Datum: middle of the tilt axis; "ahead" is along the lens, mm.

- Holds a small video camera under a quadcopter's nose. The user tilts it by hand from level to 20° down, and it stays there in flight.
- Bearings: 2.7 bore, in cheeks 20.6 apart, 1.8 deep each. O-rings, 2.5 x 1, supply friction.
- Stops on the body: level, a rib 5.5 ahead and 5.65 above the axis; fully down, an edge 3.6 behind and 4.9 below it.
- Ground: 9.9 below the axis. It must not be touched at 20°.
- Camera: block 8 x 8 x 2.4, barrel 6 across and 2.6 long, level within a degree. Its lens, 2.8 across, stands 0.6 out of the barrel. Its ribbon leaves rearward. It is glued in, as the bezel is glued on.
- Bezel on the front: 13.6 x 10.4 x 1.1 with a 10 x 6.8 window.
- Volume: 200,000 a year.

Ground clearance at full tilt sets the length. With the front face 11.3 mm ahead of the axis and the bezel on it, the lowest edge is 12.4 sin 20° + 5.2 cos 20° = 9.1 mm below the axis, which leaves 0.8.

The housing is an ABS box drawn along the lens, open at the back for camera and ribbon. It tapers from 19 x 11.6 mm at the axis to the bezel's outline. At 19 mm it leaves 0.8 on each side, which squeezes the 1 mm O-rings by a fifth. The stub pins are 2.5 mm across, and the mould parts through them, so they need no slides.

Inside, a collar centres the barrel, and four ribs with lead-ins hold the block above and below to keep the picture level. The collar is 7.2 mm across and 0.5 thick, half the housing's wall. With the full wall it would be 8.2 across and stand only 0.1 clear of the walls above and below it, and the core's steel between them would soon break; at 7.2 that steel is 0.6 thick. In front, a raised pad, 9.8 x 6.6 mm, locates the bezel's window round a 3.2 mm lens hole.

The model, in CadQuery:

```python
"""Camera housing. The origin is the middle of the tilt axis, which runs along x; the lens looks along +z, and +y points down."""

import cadquery as cq

WALL = 1.0
FINE_DRAFT = 0.6
PLAY = 0.1  # a side, in running fits
CAMERA_ROWS = ((0, 19, 11.6, 2.4), (5.5, 17.6, 11.3, 1.8), (11.3, 13.6, 10.4, 0.5))  # station, width, height, corner
CAMERA_WALLS = ((1, 1), (1, 1.08), (0.65, 1))  # at each station, as shares of the wall: at the sides, and above and below
CAMERA_SKIRT = 1.7
TILT_PIN_D, TILT_PIN_LENGTH = 2.5, 2.4
BEZEL_WINDOW = (10, 6.8)
BEZEL_PAD = 0.4
LENS_HOLE = 3.2
SENSOR_BLOCK, SENSOR_THICK, BARREL_D, BARREL_LENGTH = 8, 2.4, 6, 2.6
SENSOR_RIB_X = 3  # four ribs hold the block level within a degree

CAMERA_HALF = CAMERA_ROWS[0][1] / 2
CAMERA_FRONT = CAMERA_ROWS[-1][0]


def level(z):
    return cq.Workplane("XY", origin=(0, 0, z))


def rounded(width, height, corner):
    return cq.Sketch().rect(width, height).vertices().fillet(corner).reset()


def camera_body(inset):
    """With an inset, the room inside, which flares toward its open back."""
    plans = []
    for (station, width, height, corner), (side, top) in zip(CAMERA_ROWS, CAMERA_WALLS):
        plan = rounded(width - 2 * side * inset, height - 2 * top * inset, max(corner - inset, 0.3))
        plans.append(plan.moved(cq.Location((0, 0, min(station, CAMERA_FRONT - inset)))))
    skirt = (
        level(0)
        .workplane(invert=True)
        .placeSketch(plans[0])
        .extrude(CAMERA_SKIRT + inset, taper=-FINE_DRAFT if inset else 0)  # the room runs out past the back
    )
    body = cq.Solid.makeLoft([plan.faces().val().outerWire() for plan in plans])
    return cq.Workplane(obj=body).union(skirt)


inside = CAMERA_FRONT - WALL
pin_end = CAMERA_HALF + TILT_PIN_LENGTH
tilt_pins = (
    cq.Workplane("YZ", origin=(-pin_end, 0, 0))
    .circle(TILT_PIN_D / 2)
    .extrude(2 * pin_end)
    .faces("<X or >X")
    .edges()
    .chamfer(0.3)
)
housing = camera_body(0).union(tilt_pins).cut(camera_body(WALL))

# the black face, which locates the bezel
housing = housing.union(
    level(CAMERA_FRONT)
    .placeSketch(rounded(BEZEL_WINDOW[0] - 2 * PLAY, BEZEL_WINDOW[1] - 2 * PLAY, 0.3))
    .extrude(BEZEL_PAD)
)

# collar for the lens barrel, half a wall thick, so that the core keeps 0.6 of steel above and below it
housing = housing.union(
    level(inside)
    .workplane(invert=True)
    .circle((BARREL_D + 2 * PLAY + WALL) / 2)
    .extrude(1.5, taper=FINE_DRAFT)
)

# ribs above and below the sensor's block, with a lead-in
back, face = inside - BARREL_LENGTH - SENSOR_THICK, SENSOR_BLOCK / 2
blade = level(inside).workplane(invert=True).rect(1.1, 2 * SENSOR_BLOCK).extrude(inside, taper=FINE_DRAFT)
for side in (1, -1):
    rib = (
        cq.Workplane("YZ", origin=(-1, 0, 0))
        .polyline([(side * (face + y), z) for y, z in ((0, inside), (0.05, back), (0.9, back - 1.2), (0.9, inside))])
        .close()
        .extrude(2)
        .intersect(blade)
    )
    for x in (SENSOR_RIB_X, -SENSOR_RIB_X):
        housing = housing.union(rib.translate((x, 0, 0)))

housing = housing.cut(level(inside - 1.5).circle(BARREL_D / 2 + PLAY).extrude(1.5))
housing = housing.cut(level(inside).circle(LENS_HOLE / 2).extrude(WALL + BEZEL_PAD))

result = housing
```
